- Holds the ball bearing at the free end of a vacuum's roller and comes out with the roller for cleaning.
- Bearing: 3 × 7 × 3 mm; its inner ring is 4.3 mm outside. The roller's 3 mm pin ends flush with the bearing's outboard face.
- Datum: bearing axis, and the bearing's inboard face.
- Pocket in the housing: open downward, 12.5 mm wide at its mouth and 12.1 at the top, which lies 6 mm above the axis. Its end wall is 5.8 mm outboard of the datum face at the mouth and 5.6 at the top.
- A rib closes the pocket 6 mm below the axis.
- Radial load up to 12 N in a jam, at 1,250 rpm. Hair and dust arrive from the roller's side.
- One per robot, 200,000 a year.

The outer ring must stand still while the block slips in and out by hand. A square outside does both: 11.9 mm a side fits the pocket with 0.1 mm a side at the top and can't turn. Corners of 1 mm radius ease it in.

I mould it in PA6, which is tough enough for a press fit. The seat is 6.94 mm for the 7 mm ring, 3 mm deep, with a 0.3 mm chamfer at its mouth.

Behind the seat a 5.4 mm recess, 1.3 mm deep, leaves a shoulder for the outer ring only, so the inner ring and the pin turn free. A floor of 1.2 mm closes the outboard end. The block is 5.5 mm long, which leaves at least 0.1 mm to the pocket's end wall.

All hollows open at one face, so the mould is a plain straight pull.

The part in build123d (millimetres):

```python
"""Bearing block."""

from build123d import *

DRAFT, SLIM = 1, 0.6  # mould draft: usual, and on tall walls


def rects(w, h, points=((0, 0),), r=0):
    with BuildSketch() as s:
        with Locations(*points):
            RectangleRounded(w, h, r) if r else Rectangle(w, h)
    return s.sketch


def discs(d, points=((0, 0),)):
    with BuildSketch() as s:
        with Locations(*points):
            Circle(d / 2)
    return s.sketch


def prism(sketch, z0, z1, draft=DRAFT, on=Plane.XY):
    """The sketch drawn from z0 to z1, narrowing by the draft."""
    start, way, out = on.offset(z0), on.z_dir * (z1 - z0), []
    for face in sketch.faces():
        solid = Solid.extrude(start * face, way)
        sides = [f for f in solid.faces() if abs(f.normal_at().dot(on.z_dir)) < 0.5]
        out.append(solid.draft(sides, Plane(start.origin, z_dir=way), draft) if draft else solid)
    return Part(out)


def draw(sketch, z0, z1, draft=DRAFT, on=Plane.XY):
    add(prism(sketch, z0, z1, draft, on))


def sink(sketch, z0, z1, draft=DRAFT, on=Plane.XY):
    add(prism(sketch, z0, z1, draft, on), mode=Mode.SUBTRACT)


def bore(d, points, z0, z1, on=Plane.XY):
    sink(discs(d, points), z0, z1, 0, on)


def lead_in(d, points, mouth, way, size=0.3):
    """A chamfer at the mouth of a bore that runs from there the given way."""
    sink(discs(d + 2 * size, points), mouth, mouth + way * (size + 0.05), 45)


with BuildPart() as p:
    draw(rects(11.9, 11.9, r=1), 0, 5.5, SLIM)
    bore(6.94, [(0, 0)], 0, 3)
    lead_in(6.94, [(0, 0)], 0, 1)
    bore(5.4, [(0, 0)], 3, 4.3)

result = p.part
```
